In the differential of a small radio-controlled car, this gear passes drive from two spider gears to one wheel's output shaft. Four per car make 120,000 a year.

Distances run along the output axis from the point where all the gear axes cross.

- Spider gears: 10 straight bevel teeth, module 1 at the outer end, 25 degree pressure angle, pitch cone 37.6 degrees from their axis, which is square to this one.
- Output shaft: 4.98 mm across, with two flats 3.6 mm apart.
- A clip on the shaft stops the gear at 3.3 mm; a steel thrust shim lies at 7.3 mm.
- The case leaves a space 14.9 mm across.
- Torque: 0.61 N m, either way, with shocks on landing.
- Runs in grease.

The spider's cone settles the tooth count: 10 / tan 37.6° = 13 teeth, on a 13 mm pitch circle. Over the tips the gear is 14.1 mm, inside the 14.9 mm space.

Two spiders share the torque. At a mean pitch radius of 5.4 mm, each mesh carries 0.61 / (2 x 0.0054) = 56 N on short teeth, with shocks on top. I choose 42CrMo4, moulded in metal and hardened. The straight teeth open along the axis, so the mould needs no slides, and at this volume no teeth have to be cut.

The gear runs from 3.3 to 7.2 mm, which leaves 0.1 mm of end play against the shim. Its bore is 5.1 mm with flats 3.7 mm apart, so it slides on to the shaft and drives without a key.

The model, in FreeCAD:

```python
"""Side gear."""

import math
import FreeCAD as App
import Part
from FreeCAD import Vector

PLAY = 0.1  # the least clearance of a moulded or sintered face
BEVEL_MODULE = 1
SIDE_TEETH = 13
SPIDER_TEETH = 10
CASE_IN = 7.5
STEM = 5
STEM_FLAT = 1.8
SHIM_T = 0.2
SIDE_FACE = 3.3
SIDE_BACK = CASE_IN - SHIM_T - PLAY


def d_hole(d, flat, z0, z1):
    """The bore for a shaft with two flats."""
    bore = Part.makeCylinder((d + PLAY) / 2, z1 - z0, Vector(0, 0, z0))
    width = 2 * flat + PLAY
    flats = Part.makeBox(2 * d, width, z1 - z0, Vector(-d, -width / 2, z0))
    return bore.common(flats).removeSplitter()


def tooth_gap(origin, x_dir, pitch_r, module, angle, addendum, dedendum, backlash):
    """The gap between two involute teeth, about +x, drawn from the pitch point."""
    base = pitch_r * math.cos(math.radians(angle))

    def involute(r):
        a = math.acos(min(base / r, 1))
        return math.tan(a) - a

    def half(r):
        return (math.pi * module / 2 + backlash) / (2 * pitch_r) + involute(r) - involute(pitch_r)

    def point(x, y):
        return origin + x_dir * x + Vector(0, y, 0)

    radii = (pitch_r - dedendum * module, pitch_r, pitch_r + (addendum + 0.1) * module)
    flank = [(r * math.cos(half(r)) - pitch_r, r * math.sin(half(r))) for r in radii]
    a, b, c = [point(x, y) for x, y in flank]
    d, e, f = [point(x, -y) for x, y in reversed(flank)]
    c_out = point(2 * module, flank[2][1])
    d_out = point(2 * module, -flank[2][1])
    return Part.Wire([
        Part.Arc(a, b, c).toShape(),
        Part.LineSegment(c, c_out).toShape(),
        Part.LineSegment(c_out, d_out).toShape(),
        Part.LineSegment(d_out, d).toShape(),
        Part.Arc(d, e, f).toShape(),
        Part.LineSegment(f, a).toShape(),
    ])


def back_cone(teeth, mate, back):
    """(r, z) of a bevel gear's outer tooth tips, and of its back cone at z = back; the apex is at the origin."""
    cone, r, z = math.atan2(teeth, mate), BEVEL_MODULE * teeth / 2, BEVEL_MODULE * mate / 2
    tip = (r + 0.9 * BEVEL_MODULE * math.cos(cone), z - 0.9 * BEVEL_MODULE * math.sin(cone))
    return tip, (r - (back - z) / math.tan(cone), back)


def bevel(teeth, mate, front, back):
    """Straight bevel teeth, 25 degrees pressure angle, with a gap on +x."""
    cone, heel = math.atan2(teeth, mate), Vector(teeth, 0, mate) * (BEVEL_MODULE / 2)
    tip, rear = back_cone(teeth, mate, back)
    profile = [(0, front), (front * tip[0] / tip[1], front), tip, rear, (0, back), (0, front)]
    blank = Part.Face(Part.makePolygon([Vector(r, 0, z) for r, z in profile])).revolve(
        Vector(0, 0, 0), Vector(0, 0, 1), 360
    )
    x_dir = Vector(math.cos(cone), 0, -math.sin(cone))
    gaps = [
        tooth_gap(
            heel * k, x_dir,
            k * heel.x / math.cos(cone), k * BEVEL_MODULE, 25, 0.9, 1.15, k * 0.14,
        )
        for k in (0.45, 1.1)
    ]
    cutter = Part.makeLoft(gaps, True, True)
    cutters = [
        cutter.rotated(Vector(0, 0, 0), Vector(0, 0, 1), 360 * i / teeth) for i in range(teeth)
    ]
    return blank.cut(cutters)


gear = bevel(SIDE_TEETH, SPIDER_TEETH, SIDE_FACE, SIDE_BACK)
gear = gear.cut(d_hole(STEM, STEM_FLAT, 0, 10))

result = gear
Part.show(result)
```
